- Turning link of a robot arm, between the gear units of vertical axis 1 and level axis 2. 150 a year.
- Datum: unit 1's output face on axis 1; z up, y toward unit 2, angles from x.
- Unit 1: 68 mm pilot, eight M10 on a 90 mm circle from 22.5°, 6 mm dowel at 56 mm radius, 0°. Its 200 mm flange lies below; the fixed pedestal ends at z −75.
- End stop: needs a 14° wide lug at 285°, radius 81 to 99, down to z −21.
- Unit 2: axis at z 160, seat at y 130, 169 mm spigot, eleven M8 every 30° on a 184 mm circle, none at the motor, 200 mm flange. Its 76 mm motor lies 57.5 mm below the axis, back to y −76.
- Next link turns from y 167.
- A cap closes the 45° plane through both axes' crossing, facing up and toward −y. It is hollow, since the motor's end stands 40 mm past that plane. Three M6 hold it: one 136 mm down the slope from the crossing, two 47 mm up it and 91 mm to either side.
- A cable bundle passes between the axes, 25 mm across at axis 1 and 19 at axis 2. A 19 mm clip on an M5 screw grips it on the way.
- Loads: 795 N·m peak at either axis; in a runaway, 22 kN on the lug or 1.95 kN·m at unit 2's seat.
- Hosed down.

The link has to carry 795 N·m round a corner and still leave room for a motor and a cable bundle. I make it a hollow ductile iron casting, sand-cast round cores. Its weight lies close to axis 1, so iron costs little drive torque, and 150 a year does not pay for a die.

A 224 mm drum with 10 mm walls forms the skirt, which runs 2 mm outside the lower unit's flange. Inside, a 14 mm web takes the eight M10 screws. At 45 mm radius they pass 795 / 0.045 = 17.7 kN by friction, 2.2 kN each. The stop's lug is cast onto both web and wall, so its 22 kN does not hang on the web alone.

The 220 mm barrel ends at y 165, 2 mm short of the next link. A 22 mm thick ring in it holds unit 2's M8 threads, with 1.9 kN on each at 1.95 kN·m. The 45° opening gives access to the motor's plugs and the cable clip.

The part in CadQuery (millimetres):

```python
"""Shoulder. z = 0 is the pedestal's foot, 318 under the brief's datum; x and y are the brief's."""

import math
import cadquery as cq

SHOULDER_HEIGHT = 478
SEAM = 2  # gap between two links that turn on each other
CHAMFER = 0.5
PILOT_FIT = 0.02  # play of a dowel in its slot
PITCH = {5: 0.8, 6: 1, 8: 1.25}
CLEARANCE = {10: 11}
HEAD = {10: 16}  # ISO 4762
DOWEL_SLOT = 1
PEDESTAL_HEIGHT = 243
ZERO_MARK_D, ZERO_MARK_DEPTH, ZERO_MARK_ANGLES = 3, 4, (-2.5, 2.5)
IRON_WALL = 10
DRUM_R, BARREL_R, BARREL_END, BARREL_BLEND, CAP_SLOPE = 112, 110, 165, 14, 45
ZERO_LUG_ANGLE, ZERO_LUG_Z, ZERO_LUG_SIZE, ZERO_LUG_R = 210, 259, (14, 20), 117
BARREL_MARK_ANGLE = 38  # below level: the zero marks of axis 2
CAP_SCREWS = ((0, -136), (91, 47), (-91, 47))
CAP_OPENING = (84, 124)
CAP_FLANGE = 12
SHOULDER_CLIP_AT, CLIP_TAB = (53, -24, -22), (48, 20, 10)  # under the cap; the tab that carries it
UNIT_2_Y, WEB, PAD = 130, 14, 2  # face for gear unit 2; walls that the gear units drive; how far machined pads stand up
CLIP_D = 19
CLIP_REACH = {19: 17.5}

# The large gear unit
MOTOR_D, MOTOR_DISTANCE = 76, (17 + 98) / 2
FACE, OUTPUT_D, BODY_D = 75, 130, 156
CASE_D, POCKET_D, FLOOR = 169, 203, -36
PILOT_D = 68
SCREW, SCREW_R = 10, 45
DOWEL_D, DOWEL_DEPTH, DOWEL_R = 6, 5, 56
MOUNT, MOUNT_R = 8, 92
RING = 22  # the link's wall that carries it
MOUNT_ANGLES = tuple(range(30, 360, 30))
STOP_LUG = 14
TRACK_ANGLE = 105
TRACK_LUG_Z = 54

SHOULDER_WEB_Z = PEDESTAL_HEIGHT + FACE
BOTTOM = PEDESTAL_HEIGHT + SEAM

slope = math.radians(CAP_SLOPE)
CAP = cq.Plane(origin=(0, 0, SHOULDER_HEIGHT), xDir=(1, 0, 0), normal=(0, -math.sin(slope), math.cos(slope)))
HUB = cq.Plane(origin=(0, 0, SHOULDER_WEB_Z), xDir=(1, 0, 0), normal=(0, 0, -1))
UNIT_2 = cq.Plane(origin=(0, UNIT_2_Y, SHOULDER_HEIGHT), xDir=(0, 0, -1), normal=(0, 1, 0))


def polar(radius, angle):
    return radius * math.cos(math.radians(angle)), radius * math.sin(math.radians(angle))


def around(radius, angles):
    return [polar(radius, angle) for angle in angles]


def over_cap(offset=0):
    """All that lies over the cap's face, or over a plane parallel to it."""
    return cq.Workplane(CAP).workplane(offset=offset).rect(600, 600).extrude(400)


def turned(*corners):
    """A body that is round about z, from corners (radius, z)."""
    return cq.Workplane("XZ").polyline(corners).close().revolve(360, (0, 0, 0), (0, 1, 0)).val()


def bored(d, depth):
    """A bore with a chamfered mouth, down from z = 0."""
    r = d / 2
    return turned((0, 0), (r + CHAMFER, 0), (r, -CHAMFER), (r, -depth), (0, -depth))


def tapped(d, depth):
    """A blind tapped hole, down from z = 0."""
    core = round(d - PITCH[d] + 0.001, 1)
    drilled = depth + 3 * PITCH[d]
    return turned((0, 0), (d / 2, 0), (d / 2, -depth), (core / 2, -depth), (core / 2, -drilled), (0, -drilled - 0.3 * core))


def placed(tool, plane, at=((0, 0),)):
    return cq.Workplane(plane).pushPoints(at).eachpoint(lambda loc: tool.moved(loc), True)


def shoulder_skin():
    drum = cq.Workplane("XY", origin=(0, 0, BOTTOM)).circle(DRUM_R).extrude(SHOULDER_HEIGHT + 2 * DRUM_R - BOTTOM)
    barrel = cq.Workplane("XZ", origin=(0, BARREL_END, SHOULDER_HEIGHT)).circle(BARREL_R).extrude(BARREL_END)
    x, y = polar(ZERO_LUG_R, ZERO_LUG_ANGLE)
    zero_lug = (
        cq.Workplane("YZ", origin=(x, y + 4, ZERO_LUG_Z))
        .placeSketch(cq.Sketch().rect(*ZERO_LUG_SIZE).vertices().fillet(3))
        .extrude(14, taper=-3)
    )
    return drum.union(barrel).edges("%BSPLINE").fillet(BARREL_BLEND).cut(over_cap()).union(zero_lug)


def stop_lug(wall):
    """Cast in the link on a reducer's output, and joined to both its wall and its web."""
    inner, outer, angle = BODY_D / 2 + 3, wall + 4, TRACK_ANGLE + 180
    start, end = angle - STOP_LUG / 2, angle + STOP_LUG / 2
    return (
        cq.Workplane("XY", origin=(0, 0, PEDESTAL_HEIGHT + TRACK_LUG_Z))
        .moveTo(*polar(inner, start))
        .threePointArc(polar(inner, angle), polar(inner, end))
        .lineTo(*polar(outer, end))
        .threePointArc(polar(outer, angle), polar(outer, start))
        .close()
        .extrude(FACE + PAD + 1 - TRACK_LUG_Z)
        .edges("|Z")
        .fillet(1)
    )


def shoulder_skirt():
    """The room under the web, round gear unit 1, with the lug of its stop."""
    r, pad = DRUM_R - IRON_WALL, OUTPUT_D / 2 + 3
    return (
        cq.Workplane("XZ")
        .moveTo(0, BOTTOM)
        .lineTo(r, BOTTOM)
        .lineTo(r, SHOULDER_WEB_Z + PAD - 6)
        .tangentArcPoint((-6, 6))
        .lineTo(pad + PAD, SHOULDER_WEB_Z + PAD)
        .lineTo(pad, SHOULDER_WEB_Z)
        .lineTo(0, SHOULDER_WEB_Z)
        .close()
        .revolve(360, (0, 0, 0), (0, 1, 0))
        .cut(stop_lug(r))
    )


def shoulder_room():
    """Over the web."""
    r, pad, top = DRUM_R - IRON_WALL, SCREW_R + HEAD[SCREW] / 2 + 2, SHOULDER_WEB_Z + WEB
    drum = (
        cq.Workplane("XZ")
        .moveTo(0, top)
        .lineTo(pad, top)
        .lineTo(pad + PAD, top - PAD)
        .lineTo(r - 6, top - PAD)
        .tangentArcPoint((6, 6))
        .lineTo(r, SHOULDER_HEIGHT + 2 * r)
        .lineTo(0, SHOULDER_HEIGHT + 2 * r)
        .close()
        .revolve(360, (0, 0, 0), (0, 1, 0))
    )
    barrel = (
        cq.Workplane("XZ", origin=(0, 0, SHOULDER_HEIGHT))
        .circle(BARREL_R - IRON_WALL)
        .extrude(-(UNIT_2_Y - RING))
        .faces(">Y")
        .edges()
        .fillet(3)
    )
    boss = cq.Solid.makeCone(9, 8, 8, cq.Vector(0, 0, 1 - CAP_FLANGE), cq.Vector(0, 0, -1))
    x, y, z = SHOULDER_CLIP_AT
    tab = (
        cq.Workplane(CAP)
        .workplane(offset=z)
        .center(x + 9 + CLIP_TAB[0] / 2, y)
        .placeSketch(cq.Sketch().rect(*CLIP_TAB[:2]).vertices().fillet(4))
        .extrude(-CLIP_TAB[2])
    )
    opening = cq.Workplane(CAP).ellipse(*CAP_OPENING).extrude(-CAP_FLANGE)
    return (
        drum.union(barrel)
        .cut(over_cap(-CAP_FLANGE))
        .cut(placed(boss, CAP, CAP_SCREWS))
        .cut(tab)
        .union(opening)
    )


shoulder = shoulder_skin().cut(shoulder_skirt()).cut(shoulder_room())

# From below: the pilot bore, holes for the output's screws, and the slot for its dowel
shoulder = (
    shoulder.cut(placed(bored(PILOT_D, WEB), HUB))
    .cut(cq.Workplane(HUB).polarArray(SCREW_R, 22.5, 360, 8).circle(CLEARANCE[SCREW] / 2).extrude(-WEB))
    .cut(
        cq.Workplane(HUB)
        .center(DOWEL_R, 0)
        .slot2D(DOWEL_SLOT + DOWEL_D + PILOT_FIT, DOWEL_D + PILOT_FIT)
        .extrude(-DOWEL_DEPTH)
    )
)

# Along the barrel: the pocket, the zero marks, the pilot bore, room for the motor, and the threads
pocket_depth = BARREL_END - UNIT_2_Y
pocket = cq.Plane(origin=(0, BARREL_END, SHOULDER_HEIGHT), xDir=(0, 0, -1), normal=(0, 1, 0))
marks = (
    cq.Workplane("XZ", origin=(0, BARREL_END, SHOULDER_HEIGHT))
    .pushPoints(around(BARREL_R, [-BARREL_MARK_ANGLE - a for a in ZERO_MARK_ANGLES]))
    .circle(ZERO_MARK_D / 2)
    .extrude(ZERO_MARK_DEPTH)
)
shoulder = (
    shoulder.cut(placed(bored(POCKET_D, pocket_depth), pocket))
    .cut(marks)
    .cut(placed(bored(CASE_D, 1 - FLOOR), UNIT_2))
    .cut(cq.Workplane(UNIT_2).center(MOTOR_DISTANCE, 0).circle((MOTOR_D + 1.5) / 2).extrude(-RING))
    .cut(placed(tapped(MOUNT, RING + round(2.1 * PITCH[MOUNT], 1)), UNIT_2, around(MOUNT_R, MOUNT_ANGLES)))
)

# In the cap's face
clip_x, clip_y, clip_z = SHOULDER_CLIP_AT
shoulder = shoulder.cut(placed(tapped(6, 10), CAP, CAP_SCREWS)).cut(
    cq.Workplane(CAP)
    .workplane(offset=clip_z)
    .center(clip_x + CLIP_REACH[CLIP_D], clip_y)
    .circle(5 / 2)
    .extrude(-CLIP_TAB[2])
)

result = shoulder
```
